Background: a small hand-turned gas valve sits in a 6.35 mm line, in front of a sheet-metal plate. This part carries the valve and takes the twist of the hand.

- The tube's axis is 35 mm above the plate's face.
- The valve's base is 26 x 26 mm and lies 16 mm below the tube's axis. It has two M5 holes, 8 mm deep, on the line of the tube, 7 mm either side of the valve's axis.
- The round handle, 38 mm across, is turned about that axis with up to 2.5 N m.
- Valve and riser must go onto the plate, and come off it, from the front with the handle on.
- The plate is flat over a width of 72 mm. It takes M4 clinch nuts, pressed in from behind, where the riser's screws need them.
- Clean room, wiped down; 200 a year.

The gap to fill is 35 - 16 = 19 mm. A solid block no wider than the valve would fill it, but could only be screwed on through the plate from behind. A hat section folded from 2 mm 304 sheet leaves room inside for the M5 heads, and its feet can be screwed down from the front. Laser and brake make it without tooling.

The top is 26 mm square, like the valve, with two 5.5 mm holes. The feet reach 56 mm across, and each has one 4.5 mm hole, 22.5 mm out and 6.5 mm off centre. That is 23.4 mm from the axis, so a hexagon key passes the handle's 19 mm radius.

The two screws stand diagonally, 46.8 mm apart. At 2.5 N m each carries 2,500 / 46.8 = 53 N. The feet's corners are rounded to 3 mm, and the part is polished.

CAD program (FreeCAD, mm):

```python
"""Valve riser small."""

import math
import FreeCAD as App
import Part
from FreeCAD import Vector

SHEET_T, SHEET_R, RISER_CORNER = 2, 2, 3
AXIS_H = 35  # tube axis over the plate's face
CLEAR = {1.6: 1.8, 2: 2.2, 4: 4.5, 5: 5.5, 10: 11}  # clearance holes by screw size
QUARTER_VALVE = dict(w=26, holes=((0, -7), (0, 7)), riser=26, feet=56, screws=((-22.5, 6.5), (22.5, -6.5)))
VALVE = dict(base=-16)


def polar(r, angle, centre=(0, 0)):
    return (centre[0] + r * math.cos(math.radians(angle)), centre[1] + r * math.sin(math.radians(angle)))


def outline(*points):
    """A closed outline in the XZ plane. (u, v, r) rounds that corner."""
    corners = [Vector(p[0], 0, p[1]) for p in points]
    arcs, ends = [], []
    for i, (point, corner) in enumerate(zip(points, corners)):
        if len(point) == 2:
            arcs.append(None)
            ends.append((corner, corner))
            continue
        r = point[2]
        before = (corners[i - 1] - corner).normalize()
        after = (corners[(i + 1) % len(corners)] - corner).normalize()
        half = before.getAngle(after) / 2
        start = corner + before * (r / math.tan(half))
        end = corner + after * (r / math.tan(half))
        middle = corner + (before + after).normalize() * (r / math.sin(half) - r)
        arcs.append(Part.Arc(start, middle, end).toShape())
        ends.append((start, end))
    edges = []
    for i, arc in enumerate(arcs):
        edges.append(Part.LineSegment(ends[i - 1][1], ends[i][0]).toShape())
        if arc:
            edges.append(arc)
    return Part.Face(Part.Wire(edges))


def folded(t, r, *middle):
    """The section of a sheet along its middle line, with the inside radius r at each bend."""
    ways = [math.atan2(b[1] - a[1], b[0] - a[0]) for a, b in zip(middle, middle[1:])]
    sides = {1: [], -1: []}
    for point, before, after in zip(middle, ways[:1] + ways, ways + ways[-1:]):
        bend = math.remainder(after - before, math.tau)
        for side, points in sides.items():
            corner = polar(side * t / 2 / math.cos(bend / 2), math.degrees(before + bend / 2) + 90, point)
            points.append((*corner, r if side * bend > 0 else r + t) if bend else corner)
    return outline(*sides[1], *reversed(sides[-1]))


def hat(top, feet, height):
    """The middle line of a hat section, from its outside sizes."""
    leg, low, high = (top - SHEET_T) / 2, SHEET_T / 2, height - SHEET_T / 2
    return (-feet / 2, low), (-leg, low), (-leg, high), (leg, high), (leg, low), (feet / 2, low)


def riser(width, top, feet, height, screws, holes):
    """A hat section with its feet along X."""
    t = SHEET_T
    section = folded(t, SHEET_R, *hat(top, feet, height))
    part = section.translated(Vector(0, -width / 2, 0)).extrude(Vector(0, width, 0))
    corners = [e for e in part.Edges
               if abs(abs(e.CenterOfMass.x) - feet / 2) < 1e-4 and abs(abs(e.CenterOfMass.y) - width / 2) < 1e-4]
    part = part.makeFillet(RISER_CORNER, corners)
    drills = [Part.makeCylinder(CLEAR[4] / 2, t, Vector(x, y, 0)) for x, y in screws]
    drills += [Part.makeCylinder(CLEAR[5] / 2, t, Vector(x, y, height - t)) for x, y in holes]
    return part.cut(drills)


v = QUARTER_VALVE

result = riser(v["w"], v["riser"], v["feet"], AXIS_H + VALVE["base"], v["screws"], v["holes"])
Part.show(result)
```
